A quarter-turn knob latches the inner glass door of an incubator. Knob and catch bar need a pivot that is clamped through the glass and also carries their stop.

From the glass's front face outward:
- Glass 5 mm thick with a 10 mm hole, and a 1 mm silicone pad on each face. Behind are a 2 mm washer and an M8 cap nut.
- The catch bar's rear face lies at 4 mm. The bar is 3 mm thick and the knob's hub on it 10 mm, both with 8.2 mm bores.
- A wave washer on the hub works in a 0.6 mm gap, under a washer of 1.2 mm and an M5 x 10 screw.
- A pressed-in 3 mm stop pin stands 14 mm from the axis, 45° below horizontal on the right.
- The latch presses the bar toward the glass with 90 N, 45 mm off the axis. Turning takes 0.5 N m.
- Sterilising at 180 °C.
- 1,500 a year.

Everything but the pin's hole is round about one axis, so this is a bar part. I take 303 stainless, which turns cleanly and doesn't rust in damp air.

A flange 36 mm across and 3 mm thick fills the space between pad and catch bar. Its width does two jobs. The off-centre 90 N bears on the flange's edge, 18 mm out, which leaves the 8 mm journal a pull of only 90 x 27 / 18 = 135 N. And it leaves 2.5 mm of metal outside the stop pin, whose 2.98 mm hole gives a press fit. Turning puts about 36 N on the pin.

The tail is 17 mm long: 9 mm for pads, glass and washer, and 8 mm for the cap nut.

The journal is 13.6 mm long, which is 0.6 mm more than bar and hub together. The end screw therefore tightens on steel while the wave washer keeps the knob snug but free. The M5 thread is 10 mm deep and leaves a 1.5 mm wall.

The part in build123d (millimetres):

```python
"""Knob stud. z = 0 is the catch bar's rear face, 4 mm in front of the glass; z points to the user, y up.

GLASS_Y (the glass's rear face) and TONGUE_Y (the catch bar's) are measured from the cabinet's front, negative toward the user.
"""

from build123d import *

GLASS = 5
GLASS_Y = -11
PAD = 1
GLASS_FRONT = GLASS_Y - GLASS
KNOB_HUB = 10
STUD_D = 8
TONGUE_T = 3
TONGUE_Y = -20
WAVE_GAP = 0.6
STOP_PIN = 3
STOP_R = 14
UP = (Align.CENTER, Align.CENTER, Align.MIN)
CUT = Mode.SUBTRACT


def drill(places, d, reach=5):
    with Locations(*places):
        Cylinder(d / 2, 2 * reach, mode=CUT)


def rod(d, start, end, mode=Mode.ADD):
    with Locations((0, 0, min(start, end))):
        Cylinder(d / 2, abs(end - start), align=UP, mode=mode)


STUD_FLANGE = (36, GLASS_FRONT - PAD - TONGUE_Y)
STOP_BORE = STOP_PIN - 0.02
ON_STOP = Rot(0, 0, -45) * Pos(STOP_R, 0)
STUD_JOURNAL = TONGUE_T + KNOB_HUB + WAVE_GAP
STUD_TAIL = 17
STUD_TAP = 10

with BuildPart() as part:
    rod(STUD_FLANGE[0], -STUD_FLANGE[1], 0)
    rod(STUD_D, -STUD_FLANGE[1] - STUD_TAIL, STUD_JOURNAL)
    rod(5, STUD_JOURNAL - STUD_TAP, STUD_JOURNAL, CUT)
    rod(4.2, STUD_JOURNAL - STUD_TAP - 3, STUD_JOURNAL, CUT)
    drill([ON_STOP], STOP_BORE)

result = part.part
```
